Rear half of a piston for a 20 mm bore, also the nut that holds the piston pack together. Datum: the floor of a 10 mm pocket, 2.5 mm deep, in the front half; this piece is centred there and pulls against that floor. A ring magnet 18.5 x 10 x 2.5 goes between the halves with 0.1 mm of play.

The rod's 6 mm stud stands 10.9 mm past the datum, plain for 1.4 mm and then M6. An O-ring 6 x 1 must seal on the plain part. A double-acting seal 20 x 14 needs a 2.5 mm groove; the lip at its middle must stay forward of 8.2 mm, where the bore starts to widen. The rear face meets the end stop, a ring 15 mm inside and 18 mm outside, at 11.4 mm, and air comes in through the bore's wall from 9.65 mm on.

Loads are 10 bar, 1.3 kN at the stop and 3 N m of tightening from the rear. We build 5,000 a year.

This half must centre on the pocket, carry the seal and screw onto the stud, so those surfaces are turned in one chucking, in aluminium 6061-T6. It is light and does not disturb the magnet.

The hub is 9.95 mm and 5.1 mm long: 2.5 mm in the pocket and 2.6 mm for the magnet. The 19.4 mm disc follows, with the seal groove from 5.9 to 8.4 mm and 14 mm at its floor, which puts the lip near 7.2 mm. Behind the groove is a 1 mm land. Then the disc drops to an 18 mm neck for its last 2 mm, so the incoming air can run round the piston while it rests on its stop.

A recess in the hub's front, 7.6 mm across, squeezes the O-ring's 1 mm cord to 0.8 mm. A 6.2 mm relief keeps the thread off the stud's run-out. A hexagon on the neck would cut into the face that meets the stop, so two 2.2 mm holes, 11.5 mm apart, take a face spanner.

The part in build123d (millimetres):

```python
"""Piston."""

from math import cos, radians, sin, tan
from build123d import *

BORE = 20
SLIP = 0.05  # off the hub's diameter, so that it slips into the pocket
LEAD_IN = 0.3
SEAL_LEAD_ANGLE = 30
EDGE = 0.2
M6 = 6
DRILL_POINT = 140
STUD_RING_D = 7.6
STUD_RING_W = 1.3
HUB_RELIEF_D, HUB_RELIEF_L = 6.2, 2.5  # keeps the piston's thread off the stud's run-out
PISTON_D = 19.4
LAND = 0.8  # ahead of the seal groove
HUB_D, HUB_PILOT_L = 10, 2.5
MAGNET_L = 2.5
MAGNET_PLAY = 0.1
SEAL_GROOVE_D, SEAL_GROOVE_W = 14, 2.5
PISTON_BACK_L = 1
PISTON_NECK_D, PISTON_NECK_L = 18, 2  # lets the air from the rear port round the piston
SPANNER_PITCH, SPANNER_HOLE_D, SPANNER_HOLE_DEPTH = 11.5, 2.2, 2.4  # for a face spanner with 2 mm pins
HUB_L = HUB_PILOT_L + MAGNET_L + MAGNET_PLAY
PISTON_NECK_Z = HUB_L + LAND + SEAL_GROOVE_W + PISTON_BACK_L
PISTON_L = PISTON_NECK_Z + PISTON_NECK_L
SPANNER_HOLES = [(side * SPANNER_PITCH / 2, 0) for side in (-1, 1)]
UP = (Align.CENTER, Align.CENTER, Align.MIN)


def half_section(*corners):
    """The half section of a round piece about z, from (diameter, z) corners."""
    with BuildSketch(Plane.XZ) as section:
        with BuildLine():
            Polyline(*[(d / 2, z) for d, z in dict.fromkeys(corners)], close=True)
        make_face()
    return section.sketch


def ring_section(bore, outside, length, inner=0.0, outer=0.0, start=0.0):
    """The half section of a plain ring, with its inner and outer edges chamfered."""
    end = start + length
    corners = [(bore, start + inner), (bore + 2 * inner, start), (outside - 2 * outer, start), (outside, start + outer),
               (outside, end - outer), (outside - 2 * outer, end), (bore + 2 * inner, end), (bore, end - inner)]
    return half_section(*corners)


def seat(d, depth, lead_in=LEAD_IN, angle=45):
    """The room of a flat-bottomed hole down from z = 0, its mouth chamfered at that angle to the axis."""
    with BuildPart() as room:
        revolve(half_section((0, 0), (d + 2 * lead_in, 0), (d, -lead_in / tan(radians(angle))), (d, -depth), (0, -depth)), Axis.Z)
    return room.part


def drilled(d, depth):
    """The room of a drilled hole down from z = 0, with the drill's point."""
    half = radians(DRILL_POINT / 2)
    with BuildPart() as room:
        revolve(half_section((0, 0), (d, 0), (d, -depth), (0, -depth - d / 2 * cos(half) / sin(half))), Axis.Z)
    return room.part


hub = HUB_D - SLIP
with BuildPart() as piston:
    revolve(half_section((M6, 0), (hub - 2 * EDGE, 0), (hub, EDGE), (hub, HUB_L),
                         (PISTON_D - 2 * EDGE, HUB_L), (PISTON_D, HUB_L + EDGE), (PISTON_D, PISTON_NECK_Z - EDGE),
                         (PISTON_D - 2 * EDGE, PISTON_NECK_Z), (PISTON_NECK_D, PISTON_NECK_Z), (PISTON_NECK_D, PISTON_L - EDGE),
                         (PISTON_NECK_D - 2 * EDGE, PISTON_L), (M6 + 2 * EDGE, PISTON_L), (M6, PISTON_L - EDGE)), Axis.Z)
    revolve(ring_section(SEAL_GROOVE_D, BORE, SEAL_GROOVE_W, start=HUB_L + LAND), Axis.Z, mode=Mode.SUBTRACT)
    add(seat(STUD_RING_D, STUD_RING_W, EDGE, SEAL_LEAD_ANGLE), rotation=(180, 0, 0), mode=Mode.SUBTRACT)
    Cylinder(HUB_RELIEF_D / 2, HUB_RELIEF_L, align=UP, mode=Mode.SUBTRACT)
    with Locations(Plane.XY.offset(PISTON_L)), Locations(*SPANNER_HOLES):
        add(drilled(SPANNER_HOLE_D, SPANNER_HOLE_DEPTH), mode=Mode.SUBTRACT)

result = piston.part
```
